Malt slides down this wall of a mill's hopper to the rollers. The wall leans out 28.5° from upright; measure up its slope from the line where its outer face crosses the tops of the mill's end plates, and sideways from the middle. A supporting flange lies behind it, with M4 screws at 14.5 mm up on the centre line and 30 mm up at 51 mm to either side. The end walls lap its outer face, with M4 screws 64 mm to either side at 47, 146 and 245 mm up. Near the foot, deflectors occupy the space beyond 71.9 mm. The rim is 263 mm up, where a rubber edging grips 5 mm. Below the line, a turning roller's surface crosses the wall's plane 9.6 mm down, and no ledge may be left above it where grain can lodge. Each panel bears about 27 N of malt, and the mill has two: 6,000 a year.

Nothing here needs a bend: the flange and the end walls hold the panel on three sides. It is a flat rectangle, laser cut from 1.5 mm 5052-H32 aluminium, which needs no paint for dry grain.

It is 142 mm wide. That leaves 7 mm from the lap screws' centres to the edge, and 0.9 mm to the deflectors. At the foot it runs 5.5 mm below the line, over the bend of the flange behind it, so grain drops straight on the rollers. The lower edge stays 2 mm from the roller's surface.

All nine holes are 4.5 mm for M4 screws, which lets the folded neighbours be a little out. The top row lies 18 mm below the rim, clear of the edging. The corners have a 2 mm radius, for the hands that fit it.

The part in CadQuery (millimetres):

```python
"""Side panel."""

from math import cos, radians, tan
import cadquery as cq

SHEET = 1.5
BEND_R = SHEET
HOPPER_H, SIDE_LEAN = 232, 28.5
PANEL_X = 71
PANEL_DROP = 5.5  # the side panels end just over the rollers
SCREW_CLEAR = 4.5
LAP_X, LAP_FIRST, LAP_PITCH = 64, 47, 99
LAP_SCREWS = [(LAP_X, LAP_FIRST + i * LAP_PITCH) for i in range(3)]
FLANGE_SCREWS = [(-51, 30), (0, 14.5), (51, 30)]
CORNER_R = 2


def both_sides(*points):
    """The points, then their mirror images."""
    return [*points, *[(-x, y) for x, y in reversed(points)]]


# up the slope to the rim, set by the axis of the end walls' corner bends at HOPPER_H
SIDE_RIM = HOPPER_H / cos(radians(SIDE_LEAN)) - BEND_R * tan(radians(SIDE_LEAN))

panel = (
    cq.Workplane("XY", origin=(0, -PANEL_DROP, 0))
    .rect(2 * PANEL_X, PANEL_DROP + SIDE_RIM, centered=(True, False))
    .extrude(-SHEET)
    .edges("|Z")
    .fillet(CORNER_R)
    .copyWorkplane(cq.Workplane("XY"))
    .pushPoints([*FLANGE_SCREWS, *both_sides(*LAP_SCREWS)])
    .hole(SCREW_CLEAR)
)

result = panel
```
